Surgeons in gloves set a positioner's brake by turning this knob six turns on and six turns off.

It sits on the end of an acetal screw. Take z = 0 at the screw's collar, a flat face of Ø8.6. From there a knurled spigot, Ø4.58, runs out to z = 8, and the knob must stay on it for good. Turning takes up to 0.2 N m.

The unit is picked up to be worked, then laid on a flat table with the screw's axis 8 mm above the surface. It should be able to lie flat with the brake on. The case's end face is 2.5 mm behind z = 0. Four cable sheaths leave the case on one side of the screw and run straight past the knob, the nearest 10.2 mm from the screw's axis.

The knob is used beside an MRI scanner, so it must not be metal. Plan for 40 a year.

Gloved fingers need something to push against, so the grip is a star with four lobes of Ø6 on a radius of 5.8 mm. It measures 17.6 mm across, and turns 1.4 mm clear of the sheaths. At 8.8 mm from the axis, 0.2 N m takes about 23 N from the fingers. All outer edges are rounded by 2.2 mm.

The knob is pressed on so that its lobes stand at 45° with the brake on. In that position the lowest point is 5.8 × sin 45° + 3 = 7.1 mm below the axis, so the unit lies flat with 0.9 mm to spare, and the lobes may stand 14° off. In between, the lobes reach below the table's level, which is why the unit is lifted to turn it. Lobes of Ø7 on a radius of 6.3 mm would need only 20 N from the fingers, but they would reach 7.95 mm down with the brake on: 0.6° of turn would use up the 0.05 mm that is left, and sintered sizes vary by more.

The knob is sintered in PA12, which is tough enough for a press fit, and needs no tool. Its hub, Ø8.6, matches the collar and holds the lobes 5 mm out, away from the case. The bore is reamed to Ø4.5 and is 9 mm deep. The spigot presses in with 0.08 mm of interference, its knurl takes the torque, and 1 mm stays free at the bottom.

The model, in FreeCAD:

```python
"""Brake knob. The face of the screw's collar, z = 0 in the brief, lies at z = KNOB_X here."""

import math
import FreeCAD as App
import Part
from FreeCAD import Vector

KNOB_X = 31
KNOB_L = 12
KNOB_HUB_D = 8.6
KNOB_LOBE_R = 5.8
KNOB_LOBE_D = 6  # with the brake on, the lobes stay 0.9 above the table
KNOB_LOBE_L = 7
KNOB_SEAT_D = 4.5


def polar(r, angle, z):
    return Vector(r * math.cos(angle), r * math.sin(angle), z)


def arc(a, b, c):
    """An edge from a through b to c."""
    return Part.Arc(a, b, c).toShape()


def bore(d, z0, z1, lead):
    """A hole up from z0, with a lead-in at z0."""
    hole = Part.makeCylinder(d / 2, z1 - z0, Vector(0, 0, z0))
    return hole.fuse(Part.makeCone(d / 2 + lead, d / 2, lead, Vector(0, 0, z0)))


def star(z):
    """Four lobes around a disc, with the corners between them rounded."""
    disc_r = KNOB_LOBE_R - 0.4
    lobe_r = KNOB_LOBE_D / 2
    round_r = 2
    reach = disc_r + round_r  # from the axis to the centre of a rounding
    turn = math.acos((KNOB_LOBE_R**2 + reach**2 - (lobe_r + round_r)**2) / (2 * KNOB_LOBE_R * reach))

    edges = []
    for i in range(4):
        angle = math.radians(45 + 90 * i)
        lobe = polar(KNOB_LOBE_R, angle, z)
        sides = []
        for a in (angle - turn, angle + turn):
            centre = polar(reach, a, z)
            on_disc = polar(disc_r, a, z)
            on_lobe = lobe + (centre - lobe) * (lobe_r / (lobe_r + round_r))
            inward = (on_disc + on_lobe) * 0.5 - centre
            middle = centre + inward * (round_r / inward.Length)
            sides.append((on_disc, middle, on_lobe))
        (d0, m0, l0), (d1, m1, l1) = sides
        next_disc = polar(disc_r, angle + math.pi / 2 - turn, z)
        edges += [
            arc(d0, m0, l0),
            arc(l0, polar(KNOB_LOBE_R + lobe_r, angle, z), l1),
            arc(l1, m1, d1),
            arc(d1, polar(disc_r, angle + math.pi / 4, z), next_disc),
        ]
    return Part.Face(Part.Wire(edges))


SPINDLE_END = KNOB_X + 8

back = KNOB_X + KNOB_L
knob = star(back - KNOB_LOBE_L).extrude(Vector(0, 0, KNOB_LOBE_L))
rims = [e for e in knob.Edges if abs(e.Vertexes[0].Z - e.Vertexes[-1].Z) < 1e-4]
knob = knob.makeFillet(2.2, rims)
knob = knob.fuse(Part.makeCylinder(KNOB_HUB_D / 2, back - 3 - KNOB_X, Vector(0, 0, KNOB_X))).removeSplitter()
knob = knob.cut(bore(KNOB_SEAT_D, KNOB_X, SPINDLE_END + 1, 0.3))

result = knob.removeSplitter()
Part.show(result)
```
